A spool of welding wire on a robot is kept from running on by a coil spring, 52 mm outside and of 4 mm wire, that presses it against a collar with up to 140 N. This part is the spring's outer stop: it goes on the end of the spindle, a flat face of Ø40 with an M10 thread 25 deep, and must come off in seconds when the spool is changed. The spring's force must not depend on how hard the fitter tightens it; 500 a year, in a dusty welding cell.

To keep the fitter's hand out of the spring's force, the cap bottoms on the spindle's end face, and only the spindle's length and the spool's width set the spring's gap. That makes it a plain disc with one central screw.

It is turned from aluminium bar. A diameter of 68 stands 8 mm past the spring all round, so the coil cannot slip off even when it sits off centre. The bore is 11 for the M10 screw. The spring presses at a radius of about 24, only 4 mm outside the spindle's edge, so 140 N hardly bends the disc; its 8 mm of thickness is more than the load asks for. The rim's edges have 1 mm chamfers, since it is handled at each change of spool; the bore's have 0.5 mm.

CAD program (FreeCAD, mm):

```python
"""Spool cap."""

import FreeCAD as App
import Part
from FreeCAD import Vector

LEAD_IN = 0.5
CLEAR = {3: 3.4, 4: 4.5, 5: 5.5, 6: 6.6, 8: 9, 10: 11, 12: 13.5}


def spun(profile):
    """A solid about Z from a half section of (radius, height)."""
    points = [Vector(r, 0, z) for r, z in profile]
    face = Part.Face(Part.makePolygon(points + points[:1]))
    return face.revolve(Vector(0, 0, 0), Vector(0, 0, 1), 360)


def chamfered(contour, way, size=LEAD_IN):
    """The contour with a lead-in at both ends; way is -1 outside and 1 inside."""
    (r0, start), *middle, (r1, end) = contour
    return [(r0 + way * size, start), (r0, start + size), *middle, (r1, end - size), (r1 + way * size, end)]


outside = chamfered([(34, 0), (34, 8)], -1, 1)
inside = chamfered([(CLEAR[10] / 2, 0), (CLEAR[10] / 2, 8)], 1)

cap = spun(outside + inside[::-1])

result = cap
Part.show(result)
```
